- Holds the driven end of a ball screw and joins a slider's frame to its belt case. 3,000 a year.
- Datum: joint face to the frame, mid-plane, mounting face.
- Frame: M4 threads at (±37, 9) and (±25.5, 47); 3 mm dowels at (±27, 4).
- Bearing pair, 28 across and 16 wide, at (0, 38), starting 4 from the joint. A retainer with a 1.5 spigot and 44 flange clamps it by four M3 on a 37 circle; its screw heads end 29.5 from the joint.
- The ball nut's M4 screws, 7 across the head, and a straight driver must pass at (±20.5, 38), beside the retainer's two flats, 33 apart.
- Stop posts: M4 at (±21.5, 26), 3.5 kN together.
- Belt case: 0.5 to 63.5 high; M4 at (±15, 9) and (±30, 55), 3 mm dowels at (±39, 38).
- Band clamp 42 x 8, 7.5 from the joint, seat at 53.5, M2.5 30 apart. The table's end piece has a bowed nose with its underside at 55.5: it reaches 2 past the joint at the mid-plane, but only 0.9 at 27 to either side. A lip under it, 37 wide, rides on the band.
- Screw thrust 715 N.

Many neighbours meet in one short box, so it is die-cast in A380 with its bosses in place, then milled at the joints, bearing seat and clamp pocket.

It is 31.5 long, which puts the belt case 2 mm clear of the retainer's screw heads. The front wall is 3 mm and the side walls 2.5. The inside opens toward the belt case, so one core forms it.

The bearing bore ends on a 4 mm lip that takes thrust toward the frame. Its boss stops at 21 mm, 0.5 short of the retainer's flange, so the screws load the bearings and not the casting.

The top drops in a 40 mm curve from 63.5 to 54 at the joint, where the table's end piece comes over. A pocket 54 wide is sunk in it for the band's clamp. Two 8 mm holes run right through for the driver. Ribs tie the stop posts' bosses to the bearing boss and the side walls.

CAD program (CadQuery, mm):

```python
"""Drive housing. z = 0 is the joint face toward the slider's frame, called the body below.

X runs across from the mid-plane and Y up from the mounting face. SCREW_Z, MOTOR_Z, CASE_Z0, CASE_Z1, BROW_Z and CLAMP_BOSS_Z
are heights, along Y. CASE_Y1, y0 and y1 lie across, along X; so does y wherever it is paired with z, which is then the height.
"""

import math
import cadquery as cq

SCREW_Z = 38
DRAFT_OUT, DRAFT_IN = 1, 2
CAST_WALL, CAST_STOCK, CAST_FILLET = 2.5, 0.5, 0.8
LEAD_IN = 0.5
THREADS = {2.5: (0.45, 2.05, 2.9), 3: (0.5, 2.5, 3.4), 4: (0.7, 3.3, 4.5), 5: (0.8, 4.2, 5.5), 8: (1.25, 6.8, 9)}
DRILL_POINT = 140
DOWEL_D = 3
DOWEL_DEPTH = 5.5
DOWEL_SLOT_L, DOWEL_SLOT_W = 3.5, DOWEL_D + 0.02  # what goes onto a pair of dowels has a slot for the first and a hole for the second
BODY_W = 90
BODY_H = 53.5
PORT_R = 4.5
LOWER_PORTS = [(side * 37, 9) for side in (-1, 1)]
UPPER_PORTS = [(side * 25.5, 47) for side in (-1, 1)]
BODY_DOWELS = [(side * 27, 4) for side in (-1, 1)]
CLAMP_X = 7.5
CLAMP_PITCH = 30
CLAMP_THREAD = 5
NUT_BOLTS = 41
NUT_ACCESS_D = 8  # the nut's M4 screws and a straight driver pass the drive housing and the retainer's flats
NUT_SCREWS = [(side * NUT_BOLTS / 2, SCREW_Z) for side in (-1, 1)]
FIXED_BEARING = (12, 28, 8)
FIXED_Z = 4  # from the drive housing's joint face
RETAINER_Z = FIXED_Z + 2 * FIXED_BEARING[2]
RETAINER_D = 44
RETAINER_BORE = 22
RETAINER_SPIGOT = 1.5
RETAINER_PCD = 37
RETAINER_THREAD = 6.5
RETAINER_GAP = 0.5  # under its flange, so that the screws load the outer rings and not the housing
BOSS_TOP = RETAINER_Z + RETAINER_SPIGOT - RETAINER_GAP
RETAINER_HOLES = [(i * RETAINER_PCD / 2 / math.sqrt(2), j * RETAINER_PCD / 2 / math.sqrt(2)) for i in (-1, 1) for j in (-1, 1)]
POSTS = [(side * 21.5, 26) for side in (-1, 1)]
CASE_Z0, CASE_Z1, CASE_CHAMFER = 0.5, 63.5, 3
DRIVE_L, BROW_L, BROW_Z, BROW_R = 31.5, 16, 54, 40
POCKET_W, POCKET_L, POCKET_R = 54, 12, 4
FRONT_WALL, BOSS_D, BOSS_R, EAR_R, RIB_T, RIB_H = 3, 35, 4, 3.5, 2.5, 14
CLAMP_BOSS_R, CLAMP_BOSS_Z = 2.5, 46  # round the clamp screws' threads
LOWER_SEAT, UPPER_SEAT, POST_SEAT = 6, 14, 8  # screw seats, from the joint face
CASE_SCREWS = [(side * y, z) for y, z in ((15, 9), (30, 55)) for side in (-1, 1)]
CASE_DOWELS = [(side * 39, SCREW_Z) for side in (-1, 1)]
CASE_THREAD = 10
CASE_Y1 = BODY_W / 2
MOTOR_Z = (CASE_Z0 + CASE_Z1) / 2


def slope(degrees):
    return math.tan(math.radians(degrees))


def turned(profile):
    """A solid of revolution about Z from (radius, z) points."""
    return cq.Workplane("XZ").polyline(profile).close().revolve(360, (0, 0), (0, 1))


def drill_depth(size, thread):
    """The tap drill runs three pitches past the thread."""
    return thread + 3 * THREADS[size][0]


def blind_hole(d, depth, core=None, core_depth=None):
    """A hole from z = 0 downward, with the smaller drilled hole and the drill's point under it."""
    core, core_depth = core or d, core_depth or depth
    step = [(d / 2, -depth), (core / 2, -depth)] if core < d else []
    return turned([(0, 0), (d / 2, 0), *step, (core / 2, -core_depth), (0, -core_depth - core / 2 / slope(DRILL_POINT / 2))])


def tapped_hole(size, thread):
    return blind_hole(size, thread, THREADS[size][1], drill_depth(size, thread))


def dowel_hole(depth=DOWEL_DEPTH, drilled=DOWEL_DEPTH + 1):
    """Reamed only as deep as the dowel goes, so that it can't walk out."""
    return blind_hole(DOWEL_D, depth, DOWEL_D - 0.2, drilled)


def dowel_slot(depth=DOWEL_DEPTH, drilled=DOWEL_DEPTH + 1):
    """It points along X at the other dowel's hole: its flanks clock the piece, and its length takes up the error in their distance."""
    slot = cq.Workplane().slot2D(DOWEL_SLOT_L, DOWEL_SLOT_W).extrude(-depth)
    return slot.union(blind_hole(DOWEL_D - 0.2, drilled))


def seat_bore(d, depth):
    """A flat-bottomed bore from z = 0 downward, with its lead-in."""
    return turned([(0, 0), (d / 2 + LEAD_IN, 0), (d / 2, -LEAD_IN), (d / 2, -depth), (0, -depth)])


def drafted(y0, y1, z0, z1, top, bottom, angle, corner=0):
    """The rectangle at height top, carried down to bottom; it narrows on the way if the angle is positive."""
    outlines = []
    for grow, height in ((0, top), ((bottom - top) * slope(angle), bottom)):
        outline = cq.Sketch().rect(y1 - y0 + 2 * grow, z1 - z0 + 2 * grow)
        if corner:
            outline = outline.vertices().fillet(corner + grow).reset()
        outlines.append(outline.moved(cq.Location(cq.Vector((y0 + y1) / 2, (z0 + z1) / 2, height))))
    return cq.Workplane().placeSketch(*outlines).loft(ruled=True)


def boss(start, end, radius, top, bottom):
    """A cast boss or rib from start to end, which widens toward its root."""
    root = radius + (top - bottom) * slope(DRAFT_IN)
    run = math.dist(start, end)
    tip = cq.Workplane(origin=((start[0] + end[0]) / 2, (start[1] + end[1]) / 2, top))
    if not run:
        return tip.circle(radius).workplane(offset=bottom - top).circle(root).loft(ruled=True)
    angle = math.degrees(math.atan2(end[1] - start[1], end[0] - start[0]))
    return (
        tip.slot2D(run + 2 * radius, 2 * radius, angle)
        .workplane(offset=bottom - top)
        .slot2D(run + 2 * root, 2 * root, angle)
        .loft(ruled=True)
    )


def blended(room, *floors):
    """A core with the upright corners and the edges of its floors rounded."""
    room = room.edges().filter(lambda e: abs(e.endPoint().z - e.startPoint().z) > 1).fillet(CAST_FILLET)
    for z in floors:
        room = room.edges().filter(lambda e: all(abs(p.z - z) < 0.01 for p in e.positions([0, 0.5, 1]))).fillet(CAST_FILLET - 0.2)
    return room


def pin(at, d, z0, z1):
    """A core pin of diameter d at its tip z0, which widens toward z1."""
    grow = abs(z1 - z0) * slope(DRAFT_IN)
    return turned([(0, z0), (d / 2, z0), (d / 2 + grow, z1), (0, z1)]).translate((*at, 0))


def brow_cutter(inset):
    """All that lies in front of the drive housing's curved brow."""
    low, high = cq.Vector(BROW_Z, 0), cq.Vector(CASE_Z1, BROW_L)
    chord = high - low
    centre = (low + high) * 0.5 + cq.Vector(-chord.y, chord.x).normalized() * math.sqrt(BROW_R**2 - chord.Length**2 / 4)
    brow = cq.Workplane("YZ").center(centre.x, centre.y).circle(BROW_R - inset).extrude(BODY_W, both=True)
    return (
        cq.Workplane()
        .box(2 * BODY_W, 30, centre.y + 5, centered=(True, False, False))
        .translate((0, BROW_Z - 10, -5))
        .cut(brow)
    )


def clamp_pocket():
    """The pocket in the brow for the band's clamp."""
    return (
        cq.Workplane()
        .box(POCKET_W, 15, 30, centered=(True, False, False))
        .edges("|Y")
        .fillet(POCKET_R)
        .translate((0, BODY_H, POCKET_L - 30))
    )


def drive_housing_skin():
    return (
        drafted(-CASE_Y1, CASE_Y1, CASE_Z0, CASE_Z1, DRIVE_L + CAST_STOCK, -CAST_STOCK, DRAFT_OUT)
        .cut(brow_cutter(0))
        .edges()
        .filter(lambda e: abs(e.Center().x) > CASE_Y1 - 1 and e.BoundingBox().zlen > 5)
        .chamfer(CASE_CHAMFER)
    )


def drive_housing_room():
    """What the die's core forms, from the belt case's side."""
    top, axis = DRIVE_L + CAST_STOCK, (0, SCREW_Z)
    boss_top = BOSS_TOP + CAST_STOCK
    shelf_y, shelf_z = POCKET_W / 2 + CAST_WALL, BODY_H - CAST_WALL
    room = drafted(
        -CASE_Y1 + CAST_WALL, CASE_Y1 - CAST_WALL, CASE_Z0 + CAST_WALL, CASE_Z1 - CAST_WALL, top, FRONT_WALL, DRAFT_IN, CASE_CHAMFER + 1
    )
    room = room.cut(brow_cutter(FRONT_WALL + 0.5))
    room = room.cut(drafted(-shelf_y, shelf_y, shelf_z, shelf_z + 15, UPPER_SEAT, 0, -DRAFT_IN))
    bosses = [(axis, axis, BOSS_D / 2, boss_top), (axis, (0, 0), RIB_T / 2, RIB_H), *[(at, axis, BOSS_R, POST_SEAT) for at in POSTS]]
    bosses += [((x, SCREW_Z + y), axis, EAR_R, boss_top) for x, y in RETAINER_HOLES]
    bosses += [((y, z), (y, CASE_Z0 if z < MOTOR_Z else CASE_Z1), BOSS_R, top) for y, z in CASE_SCREWS]
    for s, lower, upper, dowel, post in zip((-1, 1), LOWER_PORTS, UPPER_PORTS, CASE_DOWELS, POSTS):
        bosses += [
            ((lower[0] - s * 5, CASE_Z0 + PORT_R), (s * CASE_Y1, CASE_Z0 + PORT_R), lower[1] - CASE_Z0, LOWER_SEAT),
            (upper, (upper[0], BODY_H), PORT_R, UPPER_SEAT),
            (dowel, (s * CASE_Y1, dowel[1]), EAR_R - 0.5, top),
            (post, (s * CASE_Y1, post[1]), RIB_T / 2, POST_SEAT),
            ((s * CLAMP_PITCH / 2, CLAMP_BOSS_Z), (s * CLAMP_PITCH / 2, BODY_H), CLAMP_BOSS_R, UPPER_SEAT),
        ]
    for start, end, radius, height in bosses:
        room = room.cut(boss(start, end, radius, height, 0))
    room = blended(room, FRONT_WALL)
    for y, z in BODY_DOWELS:
        room = room.cut(boss((y, z), (y, CASE_Z0), DOWEL_D / 2 + 1, POST_SEAT, LOWER_SEAT - 1))
    return room.union(pin(axis, RETAINER_BORE, -CAST_STOCK, boss_top + 1))


part = drive_housing_skin().cut(drive_housing_room())
part = part.intersect(cq.Workplane().box(2 * BODY_W, 3 * CASE_Z1, DRIVE_L, centered=(True, True, False)))

# Bearing seat and the retainer's face
part = part.cut(cq.Workplane(origin=(0, SCREW_Z, BOSS_TOP)).circle(RETAINER_D / 2 + 0.2).extrude(CAST_STOCK))
part = part.cut(seat_bore(FIXED_BEARING[1], BOSS_TOP - FIXED_Z).translate((0, SCREW_Z, BOSS_TOP)))
for x, y in RETAINER_HOLES:
    part = part.cut(tapped_hole(3, RETAINER_THREAD).translate((x, SCREW_Z + y, BOSS_TOP)))

# Toward the body
part = part.cut(cq.Workplane().pushPoints(LOWER_PORTS + UPPER_PORTS).circle(THREADS[4][2] / 2).extrude(UPPER_SEAT))
part = part.cut(cq.Workplane().pushPoints(POSTS).circle(4 / 2).extrude(POST_SEAT))
part = part.cut(cq.Workplane().pushPoints(NUT_SCREWS).circle(NUT_ACCESS_D / 2).extrude(DRIVE_L))
for at, seat in zip(BODY_DOWELS, (dowel_slot, dowel_hole)):
    part = part.cut(seat().rotate((0, 0, 0), (1, 0, 0), 180).translate((*at, 0)))

# Toward the belt case
for y, z in CASE_SCREWS:
    part = part.cut(tapped_hole(4, CASE_THREAD).translate((y, z, DRIVE_L)))
for y, z in CASE_DOWELS:
    part = part.cut(dowel_hole().translate((y, z, DRIVE_L)))

# Band clamp
part = part.cut(clamp_pocket())
for s in (-1, 1):
    hole = tapped_hole(2.5, CLAMP_THREAD).rotate((0, 0, 0), (1, 0, 0), -90)
    part = part.cut(hole.translate((s * CLAMP_PITCH / 2, BODY_H, CLAMP_X)))

result = part
```
